- Ends the travel of a carriage on a gantry beam.
- Datum: the beam's front face. The beam is a closed steel tube with an 8 mm wall, reachable from the front only.
- The edge of the carriage's plate arrives between 50 and 70 mm from that face. It must meet a bought rubber buffer, 30 mm across and 20 mm high, with an M8 stud 20 mm long.
- Room: 127 mm in height between the rails' seats, and 93 mm along the beam between the end of a rack and the beam's end.
- Load: 2.1 kN, the drive's peak push. Brakes stop a fast carriage before it gets here.
- The carriage is run on from the beam's end, so the stop must come off.
- Workshop air. 120 a year.

A solid block does this with the least work: sawn from S235 flat bar, drilled, counterbored and tapped, with nothing to weld.

The buffer's axis lies 60 mm from the beam, in line with the middle of the carriage plate, so the push meets the plate edge-on. Its M8 thread goes 22 mm into the block's side.

Four M8 screws pass through the full depth into threads in the beam's wall, and the stop comes off from the front. At 85 mm depth with heads sunk 13 mm, a stock 80 mm screw gets the wall's full 8 mm. The push tries to tip the block: 2.1 kN at 60 mm puts about 1.7 kN on each of the two screws nearer the carriage. The block is 45 mm along the beam and 105 mm high, which leaves 11 mm to the seats above and below.

The model, in CadQuery:

```python
"""End stop."""

import cadquery as cq

PITCH = {4: 0.7, 5: 0.8, 6: 1, 8: 1.25, 10: 1.5, 12: 1.75, 16: 2}
CORE = {4: 3.3, 5: 4.2, 6: 5, 8: 6.8, 10: 8.5, 12: 10.2, 16: 14}
CLEAR = {4: 4.5, 5: 5.5, 6: 6.6, 8: 9, 10: 11, 12: 13.5, 16: 17.5}
COUNTERBORE = {6: 11, 8: 15}
BLOCK_H = 40
BEAM_FRONT = 190
PAD_T = 10
STOP = (45, 105, 85)
STOP_HOLES = (22, 70)
STOP_SINK = 13
BUFFER_STUD = 20
PLATE_T = 20
PLATE_BACK = BEAM_FRONT - PAD_T - BLOCK_H

STOP_BUFFER = (-STOP[0] / 2, 0, BEAM_FRONT - PLATE_BACK + PLATE_T / 2)


def blind_threads(origin, d, depth):
    thread = cq.Workplane("YZ", origin=origin).circle(d / 2).extrude(depth)
    core = cq.Workplane("YZ", origin=origin).circle(CORE[d] / 2).extrude(depth + 3 * PITCH[d])
    return thread.union(core)


stop = (
    cq.Workplane("XY")
    .box(*STOP, centered=(True, True, False))
    .faces(">Z")
    .workplane()
    .rarray(*STOP_HOLES, 2, 2)
    .cboreHole(CLEAR[8], COUNTERBORE[8], STOP_SINK)
    .cut(blind_threads(STOP_BUFFER, 8, BUFFER_STUD + 2))
)

result = stop
```
